- Housing of a five-port air valve; 8,000 a year. Section within 85 x 45 mm.
- Datum: one end face, z = 0, on the central axis. Caps close z = 0 and z = 138, each with a 34 x 1.5 face O-ring and M5 screws at x ±27.5, y ±14.6, reaching 9 mm in.
- A ring stack, 28.8 mm outside, stands at z = 22 and ends at 109. Its O-rings suit a 29 mm bore and sit at z = 25, 41, 57, 73, 89 and 105. A 33 x 1.2 circlip ends at z = 111.3. Thrust 554 N either way.
- Chambers at z = 33, 65, 97 open to the -x side; 49 and 81 to +x. Each takes a G1/2 fitting: 12 mm thread, 24 mm hexagon.
- Pistons for 33 mm bores reach 20 mm in from each end, their seals 19. The rooms behind them must breathe.
- M8 bolts pass along y at (x -26, z 18.5) and (26, 96.5).
- Air at 16 bar, -25 to 70 °C.

The body must hold 16 bar across many short walls, so I mill it from a hollow 6063-T6 extrusion, which has no casting pores.

- The 29 bore runs from z = 22 to 108. A 27 shoulder below it carries the stack.
- The pilot bores are 33. The stack's O-rings therefore pass the circlip groove and vent without touching them.
- Each chamber has a 34 gallery, 10 wide, offset 2 toward its port. Concentric, four of the five would cut into the bottom of an opposite port; this leaves 0.9.
- An 18 x 10 slot joins port and gallery.
- In line, the three ports would be 30 apart, and 24 hexagons need 27.7; a stagger of 4.5 each way makes it 31.3, for more spanner room. Port 3 sits at z = 35, not 33, which keeps 1.6 of wall to the bolt hole.
- Gallery edges and bore mouths have 30 degree lead-ins, so no seal is cut on its way in.
- Two 2 mm vents open beyond the piston seals' track.

The model, in CadQuery:

```python
"""Body."""

from math import radians, tan
import cadquery as cq

PORT_D = 20.955
PORT_CORE = 19
SCREW_D = 5
SCREW_CORE = 4.2
WIDTH, DEPTH, LENGTH, BEVEL = 68, 40, 138, 0.8
BAND_W, BAND_DEPTH = 36, 0.4
MID, PITCH = 65, 16  # supply chamber, and from chamber to chamber
CHAMBERS = [MID + k * PITCH for k in range(-2, 3)]  # of ports 3, 2, 1, 4, 5
STAGGER = 4.5
PORTS = {3: (-1, STAGGER, 35), 2: (1, 0, 47), 1: (-1, -STAGGER, MID), 4: (1, 0, 79), 5: (-1, STAGGER, 95)}  # side, y, z
PORT_SINK = 22
PORT_THREAD, PORT_DEPTH = 15.3, 18.1
SLOT_L, SLOT_DEPTH = 18, 24  # from each port into its gallery
BORE, GALLERY_D, GALLERY_W = 29, 34, 10
GALLERY_OFFSET = 2  # toward its own port, which leaves a wall to the ports opposite
PILOT_BORE = 33  # 257 N at 3 bar; the stack's O-rings pass its groove and vent without touching
SHOULDER_BORE, SHOULDER_H = 27, 1.5  # the stack stands on it
LEAD_IN, LEAD_ANGLE = 0.8, 30  # on each edge that a seal touches on its way in
LEAD_RISE = LEAD_IN * tan(radians(LEAD_ANGLE))
CLIP_GROOVE, CLIP_SLOT = 34.7, 1.3  # for DIN 472 33 x 1.2
VENT_D, VENT_DEPTH = 2, 18.5  # behind each piston, beyond the cup seal's track
MOUNT_D, MOUNT_SINK, MOUNTS = 8.8, 10, [(-26, 18.5), (26, 96.5)]  # for M8
SCREW_X = 27.5
SCREW_Y = 14.6
SCREWS = [(i * SCREW_X, j * SCREW_Y) for i, j in ((-1, -1), (1, -1), (1, 1), (-1, 1))]
SCREW_THREAD, SCREW_DEPTH = 11.2, 12.5
END_RING_H = 3
RETAINER_H = 4
CLIP_T = 1.2
SHIM_T = 1
STACK_PLAY = 0.1
STACK_Z = CHAMBERS[0] - PITCH / 2 - END_RING_H
PILOT_DEPTHS = [STACK_Z - SHOULDER_H, LENGTH - 2 * MID + STACK_Z]  # from each end of the body
CLIP_Z = CHAMBERS[-1] + PITCH / 2 + RETAINER_H + SHIM_T + STACK_PLAY + CLIP_T  # the groove's outer wall
VENTS = [PILOT_DEPTHS[0], CLIP_Z]


def body_outline():
    """Corners of the extruded section."""
    x, y = WIDTH / 2, DEPTH / 2
    quarter = [(x, y - BEVEL), (x - BEVEL, y), (BAND_W / 2, y), (BAND_W / 2 - BAND_DEPTH, y - BAND_DEPTH)]
    half = quarter + [(-u, v) for u, v in reversed(quarter)]
    return half + [(-u, -v) for u, v in half]


def narrow_face(side, y, z):
    return cq.Workplane(cq.Plane((side * WIDTH / 2, y, z), xDir=(0, 1, 0), normal=(side, 0, 0)))


r, mouth, pilot = BORE / 2, BORE / 2 + LEAD_RISE, PILOT_BORE / 2
low, high = PILOT_DEPTHS[0], LENGTH - PILOT_DEPTHS[1]
flank = [(mouth, GALLERY_W / 2), (r, GALLERY_W / 2 + LEAD_IN)]
lead_ins = [(u, z + way * v) for z in CHAMBERS for way in (-1, 1) for u, v in flank[::way]]

# pilot cylinder 12, shoulder, the stack's bore, pilot cylinder 14
bore = (
    cq.Workplane("XZ")
    .polyline([(0, 0), (pilot + LEAD_RISE, 0), (pilot, LEAD_IN), (pilot, low), (SHOULDER_BORE / 2, low), (SHOULDER_BORE / 2, STACK_Z),
               (r, STACK_Z), *lead_ins, (r, high - LEAD_IN), (mouth, high),
               (pilot, high), (pilot, LENGTH - LEAD_IN), (pilot + LEAD_RISE, LENGTH), (0, LENGTH)])
    .close()
    .revolve(360, (0, 0, 0), (0, 1, 0))
)
clip_groove = cq.Workplane("XY", origin=(0, 0, CLIP_Z - CLIP_SLOT)).circle(CLIP_GROOVE / 2).extrude(CLIP_SLOT)
body = cq.Workplane("XY").polyline(body_outline()).close().extrude(LENGTH).cut(bore).cut(clip_groove)

for (side, y, z), chamber in zip(PORTS.values(), CHAMBERS):
    gallery = cq.Workplane("XY", origin=(side * GALLERY_OFFSET, 0, chamber)).cylinder(GALLERY_W, GALLERY_D / 2)
    body = body.cut(gallery)
    port = narrow_face(side, y, z)  # G1/2 port
    body = body.copyWorkplane(port).cskHole(PORT_D, PORT_SINK, 90, depth=PORT_THREAD)
    body = body.copyWorkplane(port).hole(PORT_CORE, PORT_DEPTH)
    body = body.copyWorkplane(narrow_face(side, y, chamber)).slot2D(SLOT_L, GALLERY_W).cutBlind(-SLOT_DEPTH)

body = body.copyWorkplane(narrow_face(1, 0, 0)).pushPoints([(0, z) for z in VENTS]).hole(VENT_D, VENT_DEPTH)

for side in (-1, 1):
    wide_face = cq.Workplane(cq.Plane((0, side * DEPTH / 2, 0), xDir=(-side, 0, 0), normal=(0, side, 0)))
    body = (
        body.copyWorkplane(wide_face)
        .pushPoints([(-side * x, z) for x, z in MOUNTS])
        .cskHole(MOUNT_D, MOUNT_SINK, 90, depth=DEPTH / 2)
    )

for z, way in ((LENGTH, 1), (0, -1)):
    end_face = cq.Workplane(cq.Plane((0, 0, z), xDir=(1, 0, 0), normal=(0, 0, way)))
    body = (
        body.copyWorkplane(end_face)
        .pushPoints(SCREWS)
        .hole(SCREW_D, SCREW_THREAD)
        .pushPoints(SCREWS)
        .hole(SCREW_CORE, SCREW_DEPTH)
    )

result = body
```
